To let a syringe pump's pusher be repositioned by hand, its nut must leave the stainless lead screw sideways by 3.5 mm and close again under a 9 N spring, and when closed it passes up to 475 N along the screw. The screw's thread is left-handed with a lead of 1.058 mm, 9.525 mm over the crests and 8.025 mm at the root, with a 3° load flank and a 45° ramp on the outer 0.3 mm of the other flank. The nut sits on a steel carrier whose flat seat is 16 mm from the screw's axis, with two M3 screws at the axis's height, 3.5 mm either side of the carrier's middle; carrier and nut share a greased pocket 15 mm long between walls that take the thrust, with 7.6 mm free below the axis, and yearly need is 1,000.

The nut slides under load on stainless steel, so I make it of phosphor bronze. The thread is cut on the lathe while the bore is still a full circle, then the piece is milled to a half. It wraps exactly 180° of the screw, since any more would hook behind it.

The bore is 8.3 mm, and 3.5 mm of travel brings its edges to √(3.5² + 4.15²) = 5.43 mm from the axis. That clears the screw's crests by 0.67 mm. Closed, the teeth overlap by 0.61 mm. Over 14 half turns this gives about 120 mm² of flank, or 4 MPa at 475 N.

The teeth copy the screw's form. The 3° flank keeps the outward push at 475 × tan 3° = 25 N; as this is spread over a half circle, 2/π of it, or 16 N, acts to open the nut. The spring's 9 N alone would not hold that, but the thrust also presses the nut against the pocket's wall, where a coefficient of friction of only 0.05 adds 24 N. The 45° ramps help the nut drop in.

At 14.8 mm long it fills the pocket but for 0.2 mm, so it bears on the wall and spares its screws the thrust.

The model, in CadQuery:

```python
"""Half nut."""

from math import radians, tan
import cadquery as cq

LEAD = 25.4 / 24
THREAD_FLANK, THREAD_DEPTH, THREAD_ROOT, THREAD_RAMP, NUT_BORE = 3, 0.75, 0.6, 0.3, 8.3
RAMP_FOOT = THREAD_ROOT / 2 + (THREAD_DEPTH - THREAD_RAMP) * tan(radians(THREAD_FLANK))
PAIR = (-3.5, 3.5)
CARRIER_T = 14.8
LEG_FRONT = 16
NUT_H = 13
NUT_TURNS = [(k + 0.5) * LEAD for k in range(-8, 7)]
TAPPED = {3: (7, 9), 4: (10, 12.5), 6: (10, 13)}  # blind holes: depth of thread and of tap drill
TAP_DRILL = {2.5: 2.05, 3: 2.5, 4: 3.3, 6: 5}


def blind_hole(d, drill, depth, drilled):
    """A hole along -y that is tapped or reamed to d, with the drill's point below."""
    return (
        cq.Workplane("XY")
        .polyline([(0, 0), (0, -drilled - drill / 2 / tan(radians(70))), (drill / 2, -drilled), (drill / 2, -depth), (d / 2, -depth), (d / 2, 0)])
        .close()
        .revolve(360, (0, 0), (0, 1))
    )


def tapped(d):
    return blind_hole(d, TAP_DRILL[d], *TAPPED[d])


def groove(section, lead, lefthand=False):
    """One turn of a thread's groove, from its (radius, z) corners."""
    helix = cq.Wire.makeHelix(lead, lead, section[0][0], lefthand=lefthand)
    return cq.Workplane("XZ").polyline(section).close().sweep(helix, isFrenet=True)


def buttress(crest_d, side):
    """side is 1 for the screw's groove and -1 for the nut's."""
    half, knee, top = THREAD_ROOT / 2, THREAD_DEPTH - THREAD_RAMP, THREAD_DEPTH + 0.03
    form = [(0, -half), (top, -half - top * tan(radians(THREAD_FLANK))), (top, RAMP_FOOT + top - knee), (knee, RAMP_FOOT), (0, half)]
    return groove([(crest_d / 2 + side * (h - THREAD_DEPTH), side * z) for h, z in form], LEAD, lefthand=True)


turn = buttress(NUT_BORE, -1).rotate((0, 0, 0), (0, 1, 0), 90).val()
turns = cq.Workplane("XY").pushPoints([(x, 0) for x in NUT_TURNS]).eachpoint(lambda loc: turn.moved(loc))

hole = tapped(3).val()
holes = cq.Workplane("XY").pushPoints([(x, LEG_FRONT) for x in PAIR]).eachpoint(lambda loc: hole.moved(loc))

nut = (
    cq.Workplane("YZ")
    .moveTo(0, -NUT_H / 2)
    .lineTo(LEG_FRONT, -NUT_H / 2)
    .lineTo(LEG_FRONT, NUT_H / 2)
    .lineTo(0, NUT_H / 2)
    .lineTo(0, NUT_BORE / 2)
    .threePointArc((NUT_BORE / 2, 0), (0, -NUT_BORE / 2))
    .close()
    .extrude(CARRIER_T / 2, both=True)
    .cut(turns)
    .cut(holes)
)

result = nut
```
